We need the body of a hand-turned dividing head. Sizes are in mm from the spindle's axis and the back face; angles run anticlockwise from 3 o'clock, seen from the front.

- **Spindle:** 139.99 journal, shoulder at 76, index plate's running face at 32, float 0.015.
- **Behind:** index parts 177.5 across, then a 195 cover.
- **Ahead:** degree ring, 176 bore, from 71.2; 210 flange and chuck from 85 to 173.
- **Plunger:** 20 across, at 205°, 24 forward; M24 × 1.5 cap seated at 166. Release shaft: 16 across, 108.84 left, 74.20 below, lever from 44.2.
- **Brake:** 22 shoe at −35°, 50 forward, pressing 6.5 kN; M24 × 1.5 nut seated at 105; 4 mm pin at 82.
- **Vernier:** on top, 43.8 wide, floor at 100.
- **Table:** 16 T-slots, M14 bolts; used upright or lying, then with the axis 149.1 ±0.05 up.

Coolant and chips reach it. Build 600 a year.

The body holds the journal, index and brake in line and stands two ways. Sand-cast iron makes drum, foot and ears one piece. Its sides have 1 degree of draft, so the pattern draws toward the back.

The 140 mm bore runs between thrust faces 43.985 mm apart. The front one is a lip 175.5 mm across. The degree ring overlaps it with 0.25 mm all round, and a gutter behind the lip leads coolant off. In the lying position, the 184 mm index recess drains through a 6 mm hole.

Under that recess stand 57 mm of iron. A cored pocket splits them into walls of about 14 and 21 mm, which avoids a heavy lump that would shrink and leave holes.

The foot, 258 × 149 mm, reaches forward under the chuck, so the chuck's face overhangs it by only 24 mm. The ears carry the bolts when the back is down. Bolt slots are 18 mm wide for M14, and sole and back both have 16 mm key slots.

CAD program (CadQuery, mm):

```python
"""Housing."""

from math import cos, radians, sin, sqrt, tan
import cadquery as cq

CENTRE_HEIGHT = 149.1
SLIP = 0.2
END_FLOAT = 0.015
PITCH = {3: 0.5, 5: 0.8, 6: 1, 8: 1.25, 10: 1.5, 12: 1.75, 24: 1.5}  # M24 is a fine thread
DRAFT, STOCK, SOLE_STOCK, CAST_ROUND, CAST_FILLET, BOSS_ROUND = 1, 3, 5, 3, 3, 5
DRUM_R, DRUM_H = 108, 71
EAR_X, EAR_T, EAR_SLOPE, EAR_ROUND = 156, 20, 30, 12
PAD_X, PAD_R, PAD_H, BOLT_SLOT = 131, 20, 25, 18  # slots for M14 or M16 T-bolts
PEDESTAL_W, PEDESTAL_H = 174, 64
FOOT_W, FOOT_L, FOOT_T, FOOT_ROUND = 258, 149, 21, 12
FOOT_SLOT_X, FOOT_SLOT_Z, SPOT_D, SPOT_T, SPOT_CLEAR = 108, 85, 34, 17, 8
FOOT_HOLE_X, FOOT_HOLE_Z, FOOT_HOLE_D = 105, 135, 10
LEDGE_X, LEDGE_W, LEDGE_T, LEDGE_L, LEDGE_ROUND, LEDGE_DRAFT, LEDGE_EDGE = 66, 56, 12, 11, 4, 3, 2
RIB_X, RIB_H, RIB_LEAN, RIB_SLOPE, RIB_ROOT = (54.5, 72.5), (29.5, 34), (20, 5), 9, 4  # its inner side, then its outer one
LUG_OUT, LUG_L, LUG_H = 99, 85, 38
POCKET_W, POCKET_T, POCKET_Y, POCKET_H = 100, 22, -117, 45
JOURNAL_D, JOURNAL_MOUTH, THRUST_D, THRUST_Z = 140, 2.5, 156, 32
LIP_D, LIP_H, GUTTER_W, GUTTER_DEPTH = 175.5, 5, 2, 1.5  # the degree ring overlaps this lip, whose gutter leads coolant off
RECESS_D, RECESS_H, STEP_D, STEP_H, DRAIN_D, DRAIN_Z = 184, 35, 196, 11, 6, 28
OILER_ANGLE = 45
OILER_Z = 42
OILER_D = 6
OIL_WAY = 4
CROSS_WAY_AT = 74
EYE_Z, EYE_SEAT, EYE_SEAT_D, EYE_TAP = 43, 104, 26, 19  # takes a lifting eye bolt DIN 580 M10
KEY_W = 16
KEY_L = 24
KEY_SLOT = 4
KEY_TAP = 10
KEY_Z, BACK_KEY_X = (FOOT_L - KEY_L / 2 - 1, KEY_L / 2 + 1), 110
SOLE, THRUST_FRONT = -CENTRE_HEIGHT, DRUM_H + LIP_H
HOUSING_ROOM = [
    (0, 0), (STEP_D / 2, 0), (STEP_D / 2, STEP_H), (RECESS_D / 2, STEP_H), (RECESS_D / 2, RECESS_H), (THRUST_D / 2, RECESS_H),
    (THRUST_D / 2, THRUST_Z + END_FLOAT), (JOURNAL_D / 2, THRUST_Z + END_FLOAT),
    (JOURNAL_D / 2, THRUST_FRONT - JOURNAL_MOUTH), (JOURNAL_D / 2 + JOURNAL_MOUTH, THRUST_FRONT),
    (LIP_D / 2, THRUST_FRONT), (LIP_D / 2, DRUM_H + GUTTER_W), (LIP_D / 2 - GUTTER_DEPTH, DRUM_H + GUTTER_W), (LIP_D / 2 - GUTTER_DEPTH, DRUM_H),
    (DRUM_R, DRUM_H), (DRUM_R, THRUST_FRONT + STOCK), (0, THRUST_FRONT + STOCK),
]
VERNIER_W = 44
VERNIER_L = 14
VERNIER_SEAT = 100
VERNIER_ROUND = 3.5
VERNIER_SCREW_X = 16
VERNIER_TAP = 7
PLUNGER_ANGLE, PLUNGER_Z, BOSS_W, BOSS_END, BOSS_H, BOSS_TAPER = 205, 24, 38, 166, 42, 12
PLUNGER_D = 20
CAP_THREAD = 24
CAP_TAP = 15
RACK_MODULE = 1.25
GEAR_TEETH = 20
GEAR_W = 14
GEAR_AT = 130
SHAFT_D = 16
COLLAR_D = 28
LOBE_R = 21
GEAR_PAD_D = 30
GEAR_PAD_H = 44
GEAR_R, RACK_LINE = RACK_MODULE * GEAR_TEETH / 2, PLUNGER_D / 2 - RACK_MODULE
GEAR_TOP = PLUNGER_Z + GEAR_W / 2
BRAKE_ANGLE = -35
BRAKE_Z = 50
BRAKE_SEAT = 105
BRAKE_FACE_D = 31
BRAKE_FACE_L = 15
BRAKE_TAP = 14
SHOE_D = 22
SHOE_PIN_D = 4
SHOE_PIN_AT = 82


def polar(radius, angle, centre=(0, 0)):
    return centre[0] + radius * cos(radians(angle)), centre[1] + radius * sin(radians(angle))


def slope(angle):
    return tan(radians(angle))


def radial(angle, radius, z):
    """A place whose z points away from the axis and whose y points to the front."""
    return cq.Workplane(cq.Plane((*polar(radius, angle), z), (*polar(1, angle + 90), 0), (*polar(1, angle), 0)))


def turned(points):
    return cq.Workplane("XZ").polyline(points).close().revolve(360, (0, 0, 0), (0, 1, 0))


def blind_hole(place, d, depth):
    return place.circle(d / 2).extrude(-depth)


def drilled_hole(place, d, depth):
    """With the drill's point."""
    drill = turned([(0, 0), (d / 2, 0), (d / 2, -depth), (0, -depth - 0.3 * d)])
    return cq.Workplane(obj=drill.val().moved(place.plane.location))


def tapped_hole(place, size, depth):
    return blind_hole(place, size, depth).union(blind_hole(place, size - PITCH[size], depth + 3 * PITCH[size]))


GEAR_CENTRE = polar(GEAR_R + RACK_LINE, PLUNGER_ANGLE + 90, polar(GEAR_AT, PLUNGER_ANGLE))
CROSS_WAY, SHOE_PIN = polar(CROSS_WAY_AT, OILER_ANGLE), polar(SHOE_PIN_AT, BRAKE_ANGLE)


def rounded(width, length, r, centre):
    return cq.Sketch().push([centre]).rect(width, length).reset().vertices().fillet(r)


def drafted(sketch, height, edge=0, angle=0):
    """A block of the casting, from the parting up to a height."""
    place = cq.Workplane(cq.Plane((0, 0, -STOCK), (*polar(1, angle), 0), (0, 0, 1)))
    block = place.placeSketch(sketch).extrude(height + STOCK, taper=DRAFT)
    if edge:
        block = block.faces(">Z").edges().fillet(edge)
    return block


def joints(body, *parts):
    """The edges of a body where its parts meet."""
    own = cq.Compound.makeCompound([edge for part in parts for edge in part.edges().vals()])
    return body.edges().filter(lambda e: own.distance(cq.Vertex.makeVertex(*e.positionAt(0.5).toTuple())) > 1e-3)


def make_rib():
    """It rises toward the pedestal, and its top falls toward the middle, under the chuck."""
    sections = []
    for z in (PEDESTAL_H - 2 * CAST_ROUND, FOOT_L - LEDGE_L / 2):
        back = FOOT_L - LEDGE_L - z
        top = [(x + side * back * slope(DRAFT), h + back * slope(RIB_SLOPE), side * slope(lean)) for x, h, lean, side in zip(RIB_X, RIB_H, RIB_LEAN, (-1, 1))]
        points = [(x, h) for x, h, _ in top[::-1]] + [(x + (h - LEDGE_T) * lean, LEDGE_T) for x, h, lean in top]
        sections.append(cq.Wire.makePolygon([cq.Vector(x, SOLE + y, z) for x, y in points], close=True))
    rib = cq.Workplane(obj=cq.Solid.makeLoft(sections, True))
    return rib.edges().filter(lambda e: e.Center().y > SOLE + FOOT_T and e.Length() > RIB_X[1]).fillet(CAST_ROUND)


def make_ledge_recess():
    """Room for a table clamp; its wall is also the end of the rib."""
    return (
        cq.Workplane("XY", origin=(0, 0, FOOT_L - LEDGE_L))
        .placeSketch(rounded(LEDGE_W, 2 * FOOT_T, LEDGE_ROUND, (LEDGE_X, SOLE + LEDGE_T + FOOT_T)))
        .extrude(LEDGE_L + STOCK, taper=-LEDGE_DRAFT)
        .faces("<Z").edges().fillet(CAST_FILLET)
    )


def make_foot():
    ribs = make_rib().mirror("YZ", union=True)
    recesses = make_ledge_recess().mirror("YZ", union=True)
    section = cq.Sketch().push([(0, SOLE + (FOOT_T - SOLE_STOCK) / 2)]).rect(FOOT_W + 2 * STOCK * slope(DRAFT), FOOT_T + SOLE_STOCK)
    plate = drafted(section, FOOT_L).faces(">Z").edges("|Y").fillet(FOOT_ROUND)
    plate = plate.faces(">Y").edges().filter(lambda e: e.Center().z > 0).fillet(CAST_ROUND)
    ribbed = joints(plate.union(ribs), plate, ribs).filter(lambda e: e.Length() > RIB_X[1]).fillet(RIB_ROOT)
    return joints(ribbed.cut(recesses), ribbed, recesses).fillet(LEDGE_EDGE)


def pad_outline():
    """The pad of the right ear."""
    outline = (
        cq.Workplane("XY")
        .moveTo(EAR_X, -PAD_R)
        .lineTo(EAR_X, PAD_R)
        .lineTo(PAD_X, PAD_R)
        .threePointArc((PAD_X - PAD_R, 0), (PAD_X, -PAD_R))
        .close()
    )
    return cq.Sketch().face(outline.val())


def boss_outline():
    """The plunger's boss, with a lobe round the release gear."""
    end, root, lobe_y = BOSS_END + STOCK, RECESS_D / 2, GEAR_R + RACK_LINE
    outline = (
        cq.Workplane("XY")
        .moveTo(root, -BOSS_W / 2 - (end - root) * slope(BOSS_TAPER))
        .lineTo(end, -BOSS_W / 2)
        .lineTo(end, BOSS_W / 2)
        .lineTo(GEAR_AT + sqrt(LOBE_R**2 - (lobe_y - BOSS_W / 2) ** 2), BOSS_W / 2)
        .threePointArc(polar(LOBE_R, 45, (GEAR_AT, lobe_y)), (GEAR_AT, lobe_y + LOBE_R))
        .lineTo(root, lobe_y + LOBE_R)
        .close()
    )
    corners = cq.selectors.BoxSelector((GEAR_AT + 1, -BOSS_W, -1), (end + 1, BOSS_W, 1))
    return cq.Sketch().face(outline.val()).vertices(corners).fillet(CAST_ROUND)


def make_housing_casting():
    """The outside as cast, with stock on the faces that are milled."""
    pedestal = cq.Sketch().push([(0, SOLE + FOOT_T / 2 + DRUM_R / 2)]).rect(PEDESTAL_W, DRUM_R)
    upper = [(EAR_X, DRUM_R / cos(radians(EAR_SLOPE)) - EAR_X * slope(EAR_SLOPE)), polar(DRUM_R - 0.3, 90 - EAR_SLOPE)]
    right = [(x, -y) for x, y in upper[::-1]] + upper
    outline = right + [(-x, -y) for x, y in right]
    ears = cq.Sketch().polygon(outline + outline[:1]).vertices(">X or <X").fillet(EAR_ROUND)
    lug = rounded(LUG_OUT, LUG_L, BOSS_ROUND, (LUG_OUT / 2, LUG_L / 2))
    blocks = [
        drafted(ears, EAR_T, CAST_ROUND), drafted(boss_outline(), BOSS_H, CAST_ROUND, PLUNGER_ANGLE),
        drafted(pedestal, PEDESTAL_H, CAST_ROUND), make_foot(), drafted(lug, LUG_H, CAST_ROUND, 90 + EAR_SLOPE),
    ]
    casting = drafted(cq.Sketch().circle(DRUM_R), THRUST_FRONT + STOCK)
    for block in blocks:
        joined = casting.union(block)
        casting = joints(joined, casting, block).filter(lambda e: e.Center().z > 0.1 - STOCK).fillet(CAST_FILLET)
    pads = drafted(pad_outline(), PAD_H + STOCK).mirror("YZ", union=True)
    gear_pad = drafted(cq.Sketch().push([GEAR_CENTRE]).circle(GEAR_PAD_D / 2), GEAR_PAD_H + STOCK)
    return casting.union(pads).union(gear_pad)


def make_housing_pocket():
    """The cored pocket under the drum."""
    return drafted(rounded(POCKET_W, POCKET_T, BOSS_ROUND, (0, POCKET_Y)), POCKET_H, CAST_ROUND)


# the casting, milled on its back and its sole
housing = (
    make_housing_casting()
    .cut(make_housing_pocket())
    .intersect(cq.Workplane("XY", origin=(0, SOLE, 0)).box(4 * EAR_X, 4 * DRUM_R, 2 * FOOT_L, centered=(True, False, False)))
)

# front faces
pad_stock = cq.Workplane("XY", origin=(0, 0, PAD_H)).placeSketch(pad_outline()).extrude(STOCK).mirror("YZ", union=True)
gear_pad = cq.Workplane("XY", origin=(*GEAR_CENTRE, GEAR_PAD_H + STOCK))
seat = rounded(VERNIER_W, VERNIER_W / 2, VERNIER_ROUND, (0, VERNIER_SEAT + VERNIER_W / 4))
housing = (
    housing.cut(pad_stock)
    .cut(blind_hole(gear_pad, GEAR_PAD_D, STOCK))
    .cut(blind_hole(gear_pad, SHAFT_D, GEAR_PAD_H))
    .cut(cq.Workplane("XY", origin=(0, 0, DRUM_H - VERNIER_L)).placeSketch(seat).extrude(VERNIER_L))
)

# lip, journal, recess for the master plate and the retainer, and the release gear's pocket
housing = housing.cut(turned(HOUSING_ROOM))
housing = housing.cut(cq.Workplane("XY", origin=(*GEAR_CENTRE, 0)).circle(COLLAR_D / 2).extrude(GEAR_TOP + SLIP))

# ears and back
ear_slots = (
    cq.Workplane("XY")
    .pushPoints([(EAR_X, 0), (-EAR_X, 0)])
    .slot2D(2 * (EAR_X - PAD_X) + BOLT_SLOT, BOLT_SLOT)
    .extrude(PAD_H)
)
back_keys = cq.Workplane(cq.Plane((0, 0, KEY_SLOT), (1, 0, 0), (0, 0, -1))).pushPoints([(BACK_KEY_X, 0), (-BACK_KEY_X, 0)])
housing = (
    housing.cut(ear_slots)
    .cut(cq.Workplane("XY").box(2 * EAR_X, KEY_W, KEY_SLOT, centered=(True, True, False)))
    .cut(tapped_hole(back_keys, 5, KEY_TAP))
)

# foot
for width, start, depth in ((BOLT_SLOT, 0, FOOT_T), (SPOT_D, SPOT_T, SPOT_CLEAR)):
    housing = housing.cut(
        cq.Workplane("XZ", origin=(0, SOLE + start, 0))
        .pushPoints([(-FOOT_W / 2, FOOT_SLOT_Z), (FOOT_W / 2, FOOT_SLOT_Z)])
        .slot2D(FOOT_W - 2 * FOOT_SLOT_X + width, width)
        .extrude(-depth)
    )
foot_holes = cq.Workplane("XZ", origin=(0, SOLE, 0)).pushPoints([(FOOT_HOLE_X, FOOT_HOLE_Z), (-FOOT_HOLE_X, FOOT_HOLE_Z)])
foot_keys = cq.Workplane("XZ", origin=(0, SOLE + KEY_SLOT, 0)).pushPoints([(0, z) for z in KEY_Z])
drain = cq.Workplane("XZ", origin=(0, SOLE, DRAIN_Z))
housing = (
    housing.cut(blind_hole(foot_holes, FOOT_HOLE_D, FOOT_T))
    .cut(cq.Workplane("XY", origin=(0, SOLE, 0)).box(KEY_W, KEY_SLOT, FOOT_L, centered=(True, False, False)))
    .cut(blind_hole(foot_keys, 5, KEY_TAP))
    .cut(blind_hole(foot_keys, 5 - PITCH[5], FOOT_T))
    .cut(blind_hole(drain, DRAIN_D, CENTRE_HEIGHT - RECESS_D / 2 + 1))
)

# radial bores: plunger, brake, oiler, eye bolt, vernier screws
plunger = radial(PLUNGER_ANGLE, BOSS_END, PLUNGER_Z)
housing = (
    housing.cut(plunger.box(2 * BOSS_W, 2 * BOSS_H + 2 * STOCK, STOCK, centered=(True, True, False)))
    .cut(tapped_hole(plunger, CAP_THREAD, CAP_TAP))
    .cut(blind_hole(plunger, PLUNGER_D, BOSS_END - RECESS_D / 2 + 2))
)
brake = radial(BRAKE_ANGLE, BRAKE_SEAT, BRAKE_Z)
housing = (
    housing.cut(brake.circle(BRAKE_FACE_D / 2).extrude(BRAKE_FACE_L))
    .cut(tapped_hole(brake, CAP_THREAD, BRAKE_TAP))
    .cut(blind_hole(brake, SHOE_D, BRAKE_SEAT - JOURNAL_D / 2 + 2))
    .cut(blind_hole(cq.Workplane("XY", origin=(*SHOE_PIN, BRAKE_Z)), SHOE_PIN_D, BRAKE_Z - RECESS_H))
)
oiler = radial(OILER_ANGLE, DRUM_R, OILER_Z)
cross_way = cq.Workplane("XY", origin=(*CROSS_WAY, THRUST_FRONT))  # takes oil to both thrust faces and, by the mouth's chamfer, to the front land
housing = (
    housing.cut(drilled_hole(oiler, OILER_D, OILER_D + 1))
    .cut(blind_hole(oiler, OIL_WAY, DRUM_R - JOURNAL_D / 2 + 1))
    .cut(blind_hole(cross_way, OIL_WAY, THRUST_FRONT - THRUST_Z))
)
eye = radial(90, EYE_SEAT, EYE_Z)
vernier_screws = radial(90, VERNIER_SEAT, DRUM_H - VERNIER_L / 2).pushPoints([(VERNIER_SCREW_X, 0), (-VERNIER_SCREW_X, 0)])
housing = (
    housing.cut(eye.circle(EYE_SEAT_D / 2).extrude(2 * STOCK))
    .cut(tapped_hole(eye, 10, EYE_TAP))
    .cut(tapped_hole(vernier_screws, 3, VERNIER_TAP))
)

result = housing
```
